Each wheel of a small rover needs an axle that carries it in two bearings and takes torque from a gearmotor. Datum: the outboard face of the outer bearing; outboard is positive.

- Bearings: two of 15 x 24 x 5 mm with a 3 mm spacer, from 0 to -13 mm. Inner rings are 17.9 mm outside; the outer rings stand still.
- Gearmotor: 6 mm shaft from -22 to -1 mm, with a 2 mm wide key from -14 to -2 mm that rises to 3.8 mm from the axis. No thrust may reach it. Screw heads fill the space inboard of -17 mm.
- Wheel: held by four M3 screws on a 16 mm circle, through a cup of 21.55 mm bore whose floor bears at +10 mm. The screws reach 3 mm past that floor.
- A seal housing with a 22 mm bore is fitted over the axle afterwards.
- Loads: 1.5 N m peak torque; 50 N sideways at the wheel's rim, 61.5 mm from the axis.
- Dusty indoor air; 20 a year.

Wheel loads belong in the bearings and only torque in the gearmotor. So the axle has a 6.03 mm bore that slides on the shaft, with a 2.03 mm keyway. At 1.5 N m the key presses with about 500 N on 0.8 x 10 mm: some 60 MPa, easy for stainless 303, which also turns cleanly and does not rust indoors.

The journal is 15.01 mm, a light press in the inner rings. A 17.5 mm shoulder touches only the inner ring, and a retaining ring in a 14.3 mm groove closes the stack at -13 mm. The axle ends at -15.5 mm, short of the screw heads.

The head is 21.5 mm across: it fills the wheel's cup and passes the 22 mm housing. Its M3 threads are 4.5 mm deep.

Bore and keyway run right through, so the broach can pass. A 9 mm relief, 8 mm deep in the head, cuts the broached length from 25.5 to 17.5 mm.

The model, in build123d:

```python
"""Axle. z = 0 is the end of its head. Bore and keyway run through."""

from math import radians, tan
from build123d import *

PITCH = {2.5: 0.45, 3: 0.5}
LEAD_IN = 0.3
SPOKE_IN = 2
HUB_PCD = 16
HUB_SCREWS = 4
HUB_PHASE = 35
WHEEL_OUT = 95
LEG_T = 4
LEG_OUT = 82
COLLAR_T = 2
CAP_PILOT_H = 2
COLLAR_OUT = LEG_OUT + LEG_T
CAP_OUT = COLLAR_OUT + COLLAR_T
SEAT_OUT = CAP_OUT - CAP_PILOT_H
FLANGE_OUT = WHEEL_OUT + SPOKE_IN
FLANGE_WEB = 1
BEARING_W = 5
SPACER_W = 3
SHOULDER_D = 17.5
JOURNAL_D = 15.01
SHOULDER_H = 0.5
HEAD_D = 21.5
HEAD_TAP = 4.5
GROOVE_D = 14.3
GROOVE_W = 1.1
AXLE_END_OUT = 70.5
SHAFT_D = 6
SHAFT_PLAY = 0.03
RELIEF_D = 9
RELIEF_DEEP = 8
KEY_W = 2
KEYWAY_TOP = 4
HEAD_OUT = FLANGE_OUT - FLANGE_WEB
BEARINGS_OUT = (SEAT_OUT - BEARING_W, SEAT_OUT - 2 * BEARING_W - SPACER_W)


def rims(part, d, z):
    """The round edges of that diameter at that height."""
    return [e for e in part.edges().filter_by(GeomType.CIRCLE) if abs(e.radius - d / 2) < 0.001 and abs(e.arc_center.Z - z) < 0.001]


def half_section(points):
    """The face that a turned piece is revolved from; points are diameter and z."""
    return Face(Wire.make_polygon([(d / 2, 0, z) for d, z in points]))


def drill_point(d):
    return d / 2 / tan(radians(59))


def blind_thread(d, deep):
    """A tapped hole down from z = 0, drilled two pitches deeper."""
    core, floor = d - PITCH[d], -deep - 2 * PITCH[d]
    return Solid.revolve(half_section([(0, 0), (d, 0), (d, -deep), (core, -deep), (core, floor), (0, floor - drill_point(core))]), 360, Axis.Z)


seat, end, groove = SEAT_OUT - HEAD_OUT, AXLE_END_OUT - HEAD_OUT, BEARINGS_OUT[1] - HEAD_OUT
with BuildPart() as axle:
    revolve(half_section([(0, 0), (HEAD_D, 0), (HEAD_D, seat + SHOULDER_H), (SHOULDER_D, seat + SHOULDER_H), (SHOULDER_D, seat), (JOURNAL_D, seat), (JOURNAL_D, groove),
                          (GROOVE_D, groove), (GROOVE_D, groove - GROOVE_W), (JOURNAL_D, groove - GROOVE_W), (JOURNAL_D, end), (0, end)]), Axis.Z)
    CounterBoreHole((SHAFT_D + SHAFT_PLAY) / 2, RELIEF_D / 2, RELIEF_DEEP)
    chamfer(rims(axle, HEAD_D, 0) + rims(axle, JOURNAL_D, end) + rims(axle, SHAFT_D + SHAFT_PLAY, end), LEAD_IN)
    Box(KEYWAY_TOP, KEY_W + SHAFT_PLAY, -end, align=(Align.MIN, Align.CENTER, Align.MAX), mode=Mode.SUBTRACT)
    with PolarLocations(HUB_PCD / 2, HUB_SCREWS, HUB_PHASE):
        add(blind_thread(3, HEAD_TAP), mode=Mode.SUBTRACT)

result = axle.part
```
